A gearmotor sticks out sideways from a rover's suspension arm, between two wheels, and needs protection from sand and knocks. Measure from the arm's outer face and the motor's axis.

Inside are a bearing housing 60 mm across to 13 mm out, its 58 mm plate to 17 mm, the gearmotor, 42 mm across, to 102 mm, and a brake with encoder, 26 mm across, to 120 mm. A plug hangs 28.5 mm below the axis, 86 to 98 mm out. Its two 3 mm cables run back to a 14 mm hole in the arm, 36 mm below the axis.

The arm has eight M3 threads at (±29, 33), (±44, 14), (±43, −20) and (±26, −47) mm. A closed-cell foam seal, 2 mm thick and 3.2 mm wide, wants 30% squeeze.

Stay within 127 mm of the arm's face and 100 mm of the axis. It carries no working load. Four a year.

The motor is round, but its cables need a channel below it, so the cover is a crown over a keel. Milling that hollow shape would take a deep pocket in a large block. At four a year it is printed in PA12, with a 2.5 mm wall. Along the keel's lower edges it thins to about 2 mm, which still prints soundly in PA12.

The crown's radius falls from 38 mm near the arm to 27.5 mm at the nose, following the smaller parts inside. The keel reaches 51 mm below the axis, past the cable hole, and fades into the round nose beyond the plug. Overall length is 124 mm, which leaves 1.5 mm in front of the encoder.

A 3 mm flange takes the eight screws. The seal lies in a rebate 3.5 mm wide and 1.4 mm deep, so the flange seats hard and the 2 mm foam is squeezed by 0.6 mm, or 30%. Near the flange the crown has octagonal flats; further out it is round.

CAD program (build123d, mm):

```python
"""Motor cover."""

from math import cos, pi, radians, sin
from build123d import *

MOTOR_COVER_SCREWS = [(hand * x, y) for x, y in ((29, 33), (44, 14), (43, -20), (26, -47)) for hand in (1, -1)]
MOTOR_COVER_ROWS = [(3, 38, 51, 19), (30, 37.5, 51, 19), (68, 33, 50, 17), (104, 28.5, 35, 13)]
MOTOR_COVER_L, MOTOR_COVER_END_R, MOTOR_COVER_NOSE, MOTOR_COVER_WALL, MOTOR_FLANGE_T = 124, 27.5, 6, 2.5, 3
MOTOR_COVER_FACETS_TO, MOTOR_COVER_CORNERS = 30, (-15, 22.5, 67.5, 112.5, 157.5, 195)
MOTOR_FLANGE = [(38, 40), (54, 20), (54, -12), (36, -50), (20, -54)]
MOTOR_REBATE_W = 3.5
MOTOR_REBATE_DEPTH = 1.4
CLEARANCE = {2.5: 2.9, 3: 3.4, 4: 4.5, 5: 5.5, 6: 6.6}
UP = (Align.CENTER, Align.CENTER, Align.MIN)
CUT = Mode.SUBTRACT


def polar(r, angle):
    return r * cos(radians(angle)), r * sin(radians(angle))


def shape_of(corners):
    """A face through corners, counter-clockwise; a third number rounds that corner."""
    if sum(a[0] * b[1] - b[0] * a[1] for a, b in zip(corners, [*corners[1:], corners[0]])) < 0:
        corners = corners[::-1]
    with BuildSketch() as sketch:
        Polygon(*[c[:2] for c in corners], align=None)
        for corner in corners:
            if len(corner) == 3:
                fillet(sketch.vertices().sort_by_distance(corner[:2])[0], corner[2])
    return sketch.sketch


def arcs_between(r, marks, z):
    return [Edge.make_three_point_arc(*[(*polar(r, a), z) for a in (a0, (a0 + a1) / 2, a1)]) for a0, a1 in zip(marks, marks[1:])]


def motor_cover_section(row, wall):
    """A crown over a keel, so far inside the skin. Near the flange the crown has the flats of an octagon; further out it is round."""
    z, crown, depth, keel = row
    flats, z, (x, y) = z <= MOTOR_COVER_FACETS_TO, z if z > MOTOR_FLANGE_T else 0, polar(crown - wall, MOTOR_COVER_CORNERS[0])
    corners = [(-x, y), (wall / 2 - keel, wall - depth), (keel - wall / 2, wall - depth), (x, y)]
    if flats:
        corners = [(crown - wall, y), *[polar((crown - wall) / cos(pi / 8), a) for a in MOTOR_COVER_CORNERS[1:-1]], (wall - crown, y), *corners[1:3], (crown - wall, y)]
    lines = [Edge.make_line((*a, z), (*b, z)) for a, b in zip(corners, corners[1:])]
    return Wire(lines if flats else arcs_between(crown - wall, MOTOR_COVER_CORNERS, z) + lines)


def motor_cover_mouth(wider):
    return Face(motor_cover_section(MOTOR_COVER_ROWS[0], MOTOR_COVER_WALL - wider))


def motor_cover_body(wall):
    """The keel fades into the round nose."""
    nose_at, nose_r = MOTOR_COVER_L - MOTOR_COVER_NOSE, MOTOR_COVER_END_R - wall
    wires = [motor_cover_section(row, wall) for row in MOTOR_COVER_ROWS]
    wires.append(Wire(arcs_between(nose_r, (*MOTOR_COVER_CORNERS, 245, 295, 345), nose_at)))
    with BuildPart() as body:
        add(Solid.make_loft(wires, ruled=True))
        with Locations((0, 0, nose_at)):
            Cylinder(nose_r, MOTOR_COVER_NOSE - wall, align=UP)
        fillet(body.edges().sort_by(Axis.Z)[-1], 3 - wall)
    return body.part


with BuildPart() as cover:
    extrude(shape_of([(*p, 4) for p in MOTOR_FLANGE] + [(-x, y, 4) for x, y in MOTOR_FLANGE[::-1]]), amount=MOTOR_FLANGE_T)
    add(motor_cover_body(0))
    add(motor_cover_body(MOTOR_COVER_WALL), mode=CUT)
    with Locations(*MOTOR_COVER_SCREWS):
        Hole(CLEARANCE[3] / 2, depth=MOTOR_FLANGE_T + 1)
    extrude(motor_cover_mouth(MOTOR_REBATE_W), amount=MOTOR_REBATE_DEPTH, dir=(0, 0, 1), mode=CUT)

result = cover.part
```
